Upper tube of a steered, sprung nose leg for a 50 kg aircraft. Heights are above the axle, standing.

- It turns in two plain bushes of 20 mm bore. Their outer flange faces lie at 213.1 and 272.1 mm, and the lower one takes the landing push.
- A 4 mm thick steering lever sits on top from 272.3 mm. Its hole is 12 mm round with flats 9 mm apart, on the left and right when the wheel points straight ahead, and an M5 screw with a washer holds it.
- Inside slides a piston of 15.95 mm, its top at 161 mm, with a seal 5 mm lower. It rises 24 mm and drops 14. Above it, spring and oil plunger need the bore up to 254 mm.
- A 4 mm pin in the piston, at 112 mm, points aft; it must stop the piston turning and falling out.
- A rubber buffer on the fork, top at 67 mm, rises with the piston.
- Wheel drag at touchdown: 460 N aft.
- Two a year.

Bushes and piston fix a tube of 20 mm outside and 16 mm inside. Drag bends it most at the lower bush, with the piston fully out: 460 x 227 / 458 = 228 MPa. That calls for 7075-T6, which yields at 503. It is turned and bored from bar, with the top left solid.

A 26 mm collar, 3 mm thick, bears on the lower bush's flange. The top steps down to a 12 mm spigot with two flats, 0.2 mm shorter than the lever is thick, so that the screw clamps the lever. The M5 thread stops 8 mm above the oil.

One slot, 4.3 x 42.1 mm, guides the pin and stops it at both ends. It is in the rear wall only, because the side walls carry the shear of the drag. With its rounded edge it ends 2.6 mm below the seal's lowest place, so no oil escapes past a sound seal. But the seal crosses the slot as the piston goes in, and swells about 0.3 mm into it, where a sharp edge can cut it: so the edges are rounded by 0.3 mm on the bore's side, and polished before the piston is fitted. The stress at its end is still to be tested.

The foot lies at 88 mm, so the buffer is squeezed by 3 mm at full travel.

The model, in CadQuery:

```python
"""Nose leg."""

import math
import cadquery as cq

NOSE_HEIGHT, SIT = 365, 2.8  # on its wheels: height of the nose point, degrees nose up
THICK_PLY = 6
FRAMES = {  # name: y, thickness
    "Nose frame": (380, THICK_PLY),
}
WHEEL_D = 85
TRAIL = 15
LEG_D = 20
LEG_FOOT = 88
STROKE = (-14, 24)  # hanging free, and fully in
GUIDE_Z = 112
CHAMBER_TOP = 254
LEG_BORE = 16
GUIDE_D = 4
GUIDE_SLOT = 4.3
SLOT_ROUND = 0.3  # on the slot's edges in the bore, which are polished for the seal to pass
BLOCK_H = 56
BLOCK_BACK = 18
NOSE_BLOCK_Z = -62
BUSH_FLANGE = 1.5
TILLER_T = 4
SPIGOT_D = 12
SPIGOT_AF = 9
SPIGOT_TAP = 14
BOTH = (1, -1)


def sin(degrees):
    return math.sin(math.radians(degrees))


def cos(degrees):
    return math.cos(math.radians(degrees))


def frame_face(name, face):
    """y of a frame's front (-1) or rear (1) face."""
    return FRAMES[name][0] + face * FRAMES[name][1] / 2


def axle_z(leg_y):
    return (WHEEL_D / 2 - NOSE_HEIGHT + (leg_y + TRAIL) * sin(SIT)) / cos(SIT)


NOSE_Y = frame_face("Nose frame", -1) - BLOCK_BACK
TILLER_Z = NOSE_BLOCK_Z + BLOCK_H / 2 + BUSH_FLANGE + 0.2


def turned(profile):
    """A solid of revolution about z, from (radius, z) corners."""
    return cq.Workplane("XZ").polyline(profile).close().revolve(360, (0, 0, 0), (0, 1, 0))


LEG_R = LEG_D / 2 - 0.02
NOSE_SHOULDER = NOSE_BLOCK_Z - BLOCK_H / 2 - BUSH_FLANGE - axle_z(NOSE_Y)
NOSE_TOP = TILLER_Z - axle_z(NOSE_Y)
LEG_PROFILE = [  # outside, from the foot up
    (LEG_R - 0.5, LEG_FOOT),
    (LEG_R, LEG_FOOT + 0.5),
    (LEG_R, NOSE_SHOULDER - 3),
    (13, NOSE_SHOULDER - 3),
    (13, NOSE_SHOULDER),
    (LEG_R, NOSE_SHOULDER),
    (LEG_R, NOSE_TOP - 0.5),
    (LEG_R - 0.5, NOSE_TOP),
    (SPIGOT_D / 2, NOSE_TOP),
    (SPIGOT_D / 2, NOSE_TOP + TILLER_T - 0.2),
]


def guide_slot():
    """Its middle and its length."""
    out, home = STROKE
    return GUIDE_Z + (out + home) / 2, home - out + GUIDE_D + 0.1


outside, top, (middle, long) = LEG_PROFILE, CHAMBER_TOP, guide_slot()

strut = turned([
    (0, top),
    (LEG_BORE / 2, top),
    (LEG_BORE / 2, LEG_FOOT + 0.5),
    (LEG_BORE / 2 + 0.5, LEG_FOOT),
    *outside,
    (0, outside[-1][1]),
])

slot = cq.Workplane("XZ", origin=(0, 0, middle)).slot2D(long, GUIDE_SLOT, 90).extrude(-LEG_D)
strut = (
    strut.cut(slot)
    .edges()
    .filter(lambda e: 1 < e.Center().y < LEG_BORE / 2 + 0.1)  # only the edges in the bore
    .fillet(SLOT_ROUND)
)

flats = (
    cq.Workplane("XY", origin=(0, 0, NOSE_TOP))
    .pushPoints([(k * (SPIGOT_AF / 2 + 5), 0) for k in BOTH])
    .rect(10, 20)
    .extrude(10)
)
tap = cq.Workplane("XY", origin=(0, 0, outside[-1][1])).circle(2.5).extrude(-SPIGOT_TAP)  # M5

result = strut.cut(flats).cut(tap)
```
